Holds a scooter's battery up against the underside of the frame. Origin: centre of the pack in plan, with z = 0 at the frame's four screw bosses, which face down; mm.
- Pack: 72 in x, 210 in y, 56 high, 1.6 kg, underside at z −33.8
- Two foam pads, 50 × 30, lie under the pack at y ±86 and are to be squeezed to 2.8
- Bosses: M4 at x ±18, y ±123
- Parts of the frame stand about 2.5 off the pack in front and behind, and stop it along x
- A charging connector, 5 × 10, hangs 15 down from the pack at y 37.5. It must pass, and be plugged with the pack in place.
- Nothing may reach below z −45, where the charging leads run
- Road shocks, some damp
- Needed: 10,000 a year

A strap under the pack is enough, since the foam takes up tolerances and the frame closes the top and stops the pack along x. I blank and pierce it from 1.5 mm DC01, bend it to a hat section and zinc plate it against damp.

It is 60 mm wide, which carries the 50 mm pads with a margin. The floor's upper face lies at z −36.6, so the pads are squeezed to 2.8 mm when the flanges meet the bosses. The end walls stand 2 mm off the pack and keep it from sliding along y. The flanges run out to y ±131, with 4.6 mm holes for the M4 screws.

Four bends, all 1.5 mm inside, make the whole shape. The lowest face is at z −38.1.

A 30 mm hole at y 40 lets the connector through with room for fingers. A second one at y −40 makes the tray symmetrical, so it fits either way round.

CAD program (CadQuery, mm):

```python
"""Battery tray, in the scooter's coordinates: the brief's origin lies at x = -46, y = 0, z = 118."""

import cadquery as cq

CHASSIS_TOP = 146.5
CHASSIS_T = 3.5
CHASSIS_UNDER = CHASSIS_TOP - CHASSIS_T
BATTERY = (72, 210, 56)
BATTERY_X = -46
FOAM_ROOM = 2.8
TRAY_T = 1.5
BATTERY_Z = CHASSIS_UNDER - FOAM_ROOM - BATTERY[2]
TRAY_W, TRAY_FLANGE_Z, TRAY_SCREWS = 60, 118, [(BATTERY_X + x, y) for x in (-18, 18) for y in (-123, 123)]
TRAY_Z, TRAY_Y, TRAY_END, TRAY_WINDOWS = BATTERY_Z - FOAM_ROOM - TRAY_T, BATTERY[1] / 2 + 2, 131, (-40, 40)

t, floor, top = TRAY_T, TRAY_Z, TRAY_FLANGE_Z
half = [(TRAY_Y + t, floor), (TRAY_Y + t, top - t), (TRAY_END, top - t), (TRAY_END, top), (TRAY_Y, top), (TRAY_Y, floor + t)]

tray = (
    cq.Workplane("YZ", origin=(BATTERY_X - TRAY_W / 2, 0, 0))
    .polyline(half + [(-y, z) for y, z in half[::-1]])
    .close()
    .extrude(TRAY_W)
)

# Inner bends, then outer bends
tray = (
    tray.edges("|X")
    .filter(lambda e: abs(e.Center().y) < TRAY_END - 1 and floor + t / 2 < e.Center().z < top - t / 2)
    .fillet(t)
)
tray = (
    tray.edges("|X")
    .filter(lambda e: abs(e.Center().y) < TRAY_END - 1 and not floor + t / 2 < e.Center().z < top - t / 2)
    .fillet(2 * t)
)

# Screw holes in the flanges and windows in the floor
tray = (
    tray.copyWorkplane(cq.Workplane("XY", origin=(0, 0, top)))
    .pushPoints(TRAY_SCREWS)
    .hole(4.6, t)
    .copyWorkplane(cq.Workplane("XY", origin=(0, 0, floor + t)))
    .pushPoints([(BATTERY_X, y) for y in TRAY_WINDOWS])
    .hole(30, t)
)

result = tray
```
